- Grips the floor for one of the two driven wheels of a 2.5 kg robot vacuum, on hard floor and short carpet, and has to pull it over 15 mm door sills.
- Sits on an ABS rim 56 mm in diameter and 16 mm wide. The rim is 0.15 mm smaller at its edges than in its middle plane.
- The axle runs 33 mm above the floor.
- The parts on either side of the wheel stand at least 17.9 mm apart. Above and ahead of the axle, a switch's pocket in the wheel housing also reaches 2 mm over the tread's inner edge; its nearest corner is 32.87 mm from the axle.
- Carries 8 N in normal running. The drive gives 0.14 N m continuously and 0.64 N m when it stalls.
- Must not creep on the rim or leave marks on floors.
- 120,000 a year.

Axle height and rim settle a ring 66 mm across and 5 mm thick. What's left to choose is grip, and how the ring stays on.

A smooth tyre would need a friction of about 1.5 to climb a sharp 15 mm edge, so I cut grooves 3 mm wide and 2 mm deep that leave 24 lugs on each half. The lugs can hook the edge. The two halves are offset by half a pitch, so one side always has rubber down while the other crosses a groove, which smooths the running. Under the grooves 3 mm of material remains.

TPE can be injected straight round the finished rim, with no glue and no stretching by hand. It must be a grade made to bond to ABS; those made for polypropylene don't hold on it. At stall the joint carries 0.64 N m / 28 mm = 23 N over 2,800 mm², less than 0.01 MPa. The bond also has to keep the ring from walking off sideways: the rim's crown is only 0.08 mm high, and a soft ring slips over that by stretching 0.3%. The tread is 16 mm wide, flush with the rim, and tapers slightly from the middle for release.

Under the switch's pocket the lugs reach 32.94 mm from the axle, so they would rub 0.07 mm deep on a square corner. I've asked the wheel housing's designer for a 1.5 mm chamfer along the pocket's lower rear corner, which leaves 0.9 mm of air and still 1 mm of wall round the pocket. Bevelling the lugs for the same air would cost 3 mm of the tread's width.

The model, in CadQuery:

```python
"""Tyre."""

import math

import cadquery as cq

DRAFT = 0.55
TYRE_R = 33
TYRE_WIDTH = 16
HUB_R = 28
LUGS = 24

half_width = TYRE_WIDTH / 2
inset = half_width * math.tan(math.radians(DRAFT))

# Half the tyre, its walls drafted from the middle plane
half = (
    cq.Workplane("XZ")
    .polyline(
        [
            (HUB_R, 0),
            (TYRE_R, 0),
            (TYRE_R - inset, half_width),
            (HUB_R - inset, half_width),
        ]
    )
    .close()
    .revolve(360, (0, 0), (0, 1))
)

# The grooves are 4 x 3 at the middle plane and widen toward the side
half = (
    half.copyWorkplane(cq.Workplane("XY", origin=(0, 0, half_width)))
    .polarArray(TYRE_R, 0, 360, LUGS)
    .rect(4 + 2 * inset, 3 + 2 * inset)
    .cutBlind(-TYRE_WIDTH, taper=DRAFT)
)

# The lugs of the two halves are staggered by half a pitch
result = half.rotate((0, 0, 0), (0, 0, 1), 180 / LUGS).union(half.mirror("XY"))
```
